- Protects the threaded end of a cylindrical acoustic recorder that an underwater vehicle sets down on the seabed. Each recorder has one at both ends.
- Datum: the recorder's end face, 96 mm across. A male M96 × 1.5 thread runs back 14 mm from it, and the body stays 96 mm in diameter for at least 34 mm.
- Farther back the body grows to 110 mm across. Laid on a flat deck, the recorder should rest on its caps and not on its body.
- Fitted and removed by hand, with wet fingers.
- Sea water to 2,000 m; nothing may be shut in under the cap.
- Knocks from decks and rocks; the recorder weighs 2.6 kg.
- 24 a year.

This is a bumper that screws on. I turn it from polyethylene tube: HDPE takes knocks without cracking, doesn't corrode and won't seize on the recorder's thread.

The outside is 116 mm, so the cap stands 3 mm proud of the 110 mm body and takes the contact with the deck. That leaves a wall of 10 mm outside the thread. The cap is 16 mm deep. Its end wall is 4 mm thick and seats on the recorder's end face, and the other 12 mm reach over the thread. A 3 mm relief at the bottom lets the threading tool run out, which leaves 9 mm, or six turns, in engagement.

The end wall is a ring with a 60 mm opening, so water and air pass freely. The outer edges have 2 mm chamfers. A groove round the rim would run the way the cap turns, and give wet fingers nothing to push against. So the rim has twelve evenly spaced flutes along its full 16 mm, each 8 mm wide and 1.5 mm deep, which I mill after turning. They leave 8.5 mm of wall outside the thread, and the lands between them keep the 116 mm. Where a flute faces the deck, the cap rests on the flute's two edges, still 2.9 mm proud of the body.

The part in build123d (millimetres):

```python
"""Instrument cap. z = 0 is its outer face; the recorder's end face lies at z = -4, and the recorder below it."""

from build123d import *

def half_section(points):
    """The section of a turned piece from (radius, z), or (radius, z, chamfer)."""
    corners = []
    for before, here, after in zip(points[-1:] + points, points, points[1:] + points[:1]):
        at = Vector(here[:2])
        corners += [at + (Vector(other[:2]) - at).normalized() * here[2] for other in (before, after)] if len(here) > 2 else [at]
    with BuildSketch(Plane.XZ) as section:
        Polygon(*corners, align=None)
    return section.sketch


def ring_groove(inner, outer, z, width):
    """A turned groove between two radii, centred on z."""
    revolve(half_section([(inner, z - width / 2), (outer, z - width / 2), (outer, z + width / 2), (inner, z + width / 2)]), Axis.Z, mode=Mode.SUBTRACT)


with BuildPart() as cap:
    revolve(half_section([(30, 0), (58, 0, 2), (58, -16, 2), (48, -16, 0.8), (48, -4), (30, -4)]), Axis.Z)
    ring_groove(47, 48.4, -5.5, 3)      # thread relief
    with Locations((0, 0, -8)), PolarLocations(58, 12):     # flutes across the rim, for wet fingers
        Box(3, 8, 16, mode=Mode.SUBTRACT)

result = cap.part
```
